A lamp circuit in a fuse holder taps the fuse's upper end cap through this part, carrying less than 1 mA. It is soldered into a 1.5 mm hole in a board 1.2 mm thick. From the board's rear face at that hole, the cap's surface is 17 mm behind, and the cap reaches from 11 mm below the hole to 5 mm above it. The fuse slides past downwards when loaded and upwards when removed, many times over the product's life, and its diameter varies by a few tenths. The slit it passes through is 4 mm wide. Temperatures reach 105 °C, and 100,000 are made each year.

A sliding contact that must stay springy when warm suits phosphor bronze strip, stamped, bent and tinned so that it solders well. The current is tiny, so stiffness sets the section: 3 x 0.3 mm, soft enough to follow caps of slightly different diameter.

The strip runs straight back from the board, then slopes down and back to touch the cap 7.6 mm below the hole. A fuse coming from above meets this slope and pushes the leaf aside. The last 2.5 mm turn away from the cap again, so the fuse does not catch on the end when it is drawn up.

At the board the strip narrows to a pin 1.2 mm wide and 2 mm long. Its shoulders rest on the board and set the depth, and 0.8 mm of pin shows on the far side for the solder.

The model, in OpenSCAD:

```openscad
// Upper contact, drawn where it sits in the fuse holder: x runs back, y up, z across the strip.
// The board's rear face is at x = BOARD_Y and the middle of the hole at y = UPPER_PAD, z = 0.
// Names ending in _Y are places along x, those ending in _Z along y.

$fn = 96;

LINK_D = 22.2;
LINK_Y = -30.5;
ROOF_Z = 85;
BOARD_H = 20.5;
BOARD_Y = -58.6;
PAD_PITCH = 15;
BOARD_Z = ROOF_Z - 0.1 - BOARD_H / 2;
LEAF_W = 3;
LEAF_R = 1;
LEAF_PIN = 1.2;
LEAF_PIN_L = 2;
UPPER_LEAF_T = 0.3;
PIN_Y = BOARD_Y - LEAF_PIN_L;
TOUCH_Y = LINK_Y - LINK_D / 2 + 0.4;
UPPER_PAD = BOARD_Z + PAD_PITCH / 2;
UPPER_LEAF = [[PIN_Y, UPPER_PAD], [-47, UPPER_PAD], [TOUCH_Y, 74.5], [TOUCH_Y - 1.5, 72.5]];

function unit(v) = v / norm(v);
function left(v) = [-v.y, v.x];

// Line beside the rounded path through the corners, d to its left
function side(corners, radii, d) =
    let (n = len(corners) - 1, steps = ceil($fn / 4))
    concat(
        [corners[0] + d * left(unit(corners[1] - corners[0]))],
        [for (i = [1 : n - 1])
            let (
                u = unit(corners[i] - corners[i - 1]),
                v = unit(corners[i + 1] - corners[i]),
                turn = atan2(cross(u, v), u * v),
                s = sign(turn),
                r = radii[i - 1],
                centre = corners[i] - r * tan(abs(turn) / 2) * u + s * r * left(u)
            )
            for (k = [0 : steps])
                let (a = atan2(u.y, u.x) + turn * k / steps)
                centre + (d - s * r) * [-sin(a), cos(a)]],
        [corners[n] + d * left(unit(corners[n] - corners[n - 1]))]
    );

module strip(corners, radii, thickness, width) {
    path_radii = [for (r = radii) r + thickness / 2];
    upper = side(corners, path_radii, thickness / 2);
    lower = side(corners, path_radii, -thickness / 2);
    linear_extrude(height = width, center = true)
        polygon(concat(upper, [for (i = [len(lower) - 1 : -1 : 0]) lower[i]]));
}

difference() {
    strip(UPPER_LEAF, [LEAF_R, LEAF_R], UPPER_LEAF_T, LEAF_W);
    for (edge = [-LEAF_W / 2, LEAF_W / 2])  // solder pin
        translate([PIN_Y, UPPER_PAD, edge])
            cube([2 * LEAF_PIN_L, 1, LEAF_W - LEAF_PIN], center = true);
}
```
